- Inner wall of a U-turn for recirculating guide balls: it leads them from a return hole to a loaded groove.
- Balls: 6.35 mm, turning through 180 degrees on a radius of 4.875 mm in a channel of 6.8 mm bore.
- Datum: centre of the turn, on the flat steel face that closes the turn from behind.
- Plastic end cap round it: a half-round pocket of radius 4.05 mm, 8.9 mm high, centred on the ball plane. Above it, 5.2 mm from that plane, is a blind hole of 1.92 mm, 7 mm deep, square to the steel face and joined to the pocket by a 1.5 mm slot. Under the pocket, against the steel face, is a recess 2.4 x 1.5 mm and 0.55 mm deep.
- It must stay in the cap while the cap is handled loose.
- Load: only the push of the rolling balls, in grease.
- 2,000 a year.

Balls rub along this piece, so it is acetal, which slides well and needs no finishing. The shape is half a spool. Everything lies behind the flat face and nowhere widens away from it, so it leaves a two-part mould without slides.

- Throat: a 3.4 mm radius, matching the 6.8 mm channel. That leaves a core of 1.475 mm radius at the narrowest point.
- Flanges: radius 4 mm and 8.8 mm overall, 0.05 mm clear of the pocket all round.
- Peg: 2 mm thick and 6.5 mm long, pressed 0.08 mm tight into the 1.92 mm hole. It holds the guide until the steel face closes the turn. A 1.4 mm neck ties the peg to the upper flange through the slot.
- The gate is on the lower flange, where the cap's recess takes its stub and no ball runs over it.

CAD program (CadQuery, mm):

```python
"""Turn guide. Half a spool, the inner wall of a ball turn; its peg is pressed into the cap, and its flat face lies on the steel face."""

import math

import cadquery as cq

LEAD_IN = 0.5
HOLE_EDGE = 0.3
GUIDE_X = 29.75
RETURN_X = 20
RETURN_D = 6.8
TURN_R = (GUIDE_X - RETURN_X) / 2
GUIDE_FLANGE_R = 4
GUIDE_H = 8.8
PEG_D, PEG_L, PEG_Z, PEG_NECK = 2, 6.5, 5.2, 1.4

groove_z = math.sqrt((RETURN_D / 2) ** 2 - (TURN_R - GUIDE_FLANGE_R) ** 2)

spool = (
    cq.Workplane("XZ")
    .moveTo(0, -GUIDE_H / 2)
    .lineTo(GUIDE_FLANGE_R, -GUIDE_H / 2)
    .lineTo(GUIDE_FLANGE_R, -groove_z)
    .threePointArc((TURN_R - RETURN_D / 2, 0), (GUIDE_FLANGE_R, groove_z))
    .lineTo(GUIDE_FLANGE_R, GUIDE_H / 2)
    .lineTo(0, GUIDE_H / 2)
    .close()
    .revolve(180, (0, 0, 0), (0, 1, 0))
)

peg = (
    cq.Workplane("XZ")
    .center(0, PEG_Z)
    .circle(PEG_D / 2)
    .extrude(-PEG_L)
    .faces(">Y")
    .edges()
    .chamfer(HOLE_EDGE)
)

neck = (
    cq.Workplane("XZ")
    .center(0, PEG_Z - PEG_NECK / 2)
    .rect(PEG_NECK, PEG_NECK)
    .extrude(-(GUIDE_FLANGE_R - LEAD_IN))
)

result = spool.union(peg).union(neck)
```
